Four uprights join the three levels of a laboratory tube rack and stand it on the bench. Design one upright.

Heights are from the bench, and widths from the rack's lengthwise mid-plane.

1. It joins three horizontal round steel wires, 3.2 mm thick, with axes at heights of 3, 42 and 81 mm, all 48.4 mm from the mid-plane.
2. Tubes fill the space inside those wires, so the upright stays outside them, and within 60 mm of the mid-plane.
3. Only the uprights touch the bench. The lowest point of the levels is 1 mm up.
4. Its top is no higher than 90 mm, to leave room for fingers.
5. It bears 10.6 N downwards in overload, and hangs about 5.5 N when the rack is lifted. There is no other bracing.
6. It is wetted, wiped with ethanol and bleach, and steamed at 121 °C.

Yearly need: 80,000.

A straight length of 3.2 mm mild steel wire, epoxy coated after welding, is enough. Being as thick as the wires that it joins, it heats evenly with them in resistance welding, and with the post outside, electrodes can reach all three joints from both sides.

The load acts 2.72 mm off the post's axis: 10.6 x 2.72 = 29 N·mm, or about 9 MPa in bending. Strength is ample; sideways stiffness is what the thickness buys, since nothing else braces the rack.

The post is 84 mm long. It runs 3 mm past the lowest wire's axis to reach the bench, and 3 mm past the highest, so it can be loaded into the fixture either way up. The ends are chamfered by 0.3 mm to take off the sharp edge. Three seats at 39 mm spacing, each 0.24 mm deep, are where the post and the level wires sink into each other. The fixture must hold the lower ends of all four posts against one flat stop, or the rack rocks; a difference in cut length then shows only at the tops.

The part in OpenSCAD (millimetres):

```openscad
// Post, lying along x. The origin is at its middle, 42 mm above the bench in use, and the seats face -z, towards the rack's mid-plane.

$fn = 96;

heavy_d = 3.2;  // frames and posts
deck_pitch = 39;
post_overhang = 3;  // past the centres of the bottom and top frames; the lower ends are the feet
post_chamfer = 0.3;
post_setdown = 0.15 * heavy_d;  // post and frame give half each
post_length = 2 * deck_pitch + 2 * post_overhang;
post_rise = heavy_d - post_setdown;  // post on frame

// Even places about the middle.
function spaced(count, pitch) = [for (n = [0 : count - 1]) (n - (count - 1) / 2) * pitch];

// The hollow in a wire along x, where an equal wire crosses it at that height and the two meet half way.
module weld_seat(d, rise) {
    rotate([90, 0, 0])
        linear_extrude(2 * d, center = true)
            difference() {
                translate([0, rise]) circle(d = d);
                square([d, abs(rise)], center = true);
            }
}

module post_blank() {
    rotate([0, 90, 0])
        hull() {
            cylinder(d = heavy_d, h = post_length - 2 * post_chamfer, center = true);
            cylinder(d = heavy_d - 2 * post_chamfer, h = post_length, center = true);
        }
}

module post() {
    difference() {
        post_blank();
        for (x = spaced(3, deck_pitch))
            translate([x, 0, 0]) weld_seat(heavy_d, -post_rise);
    }
}

post();
```
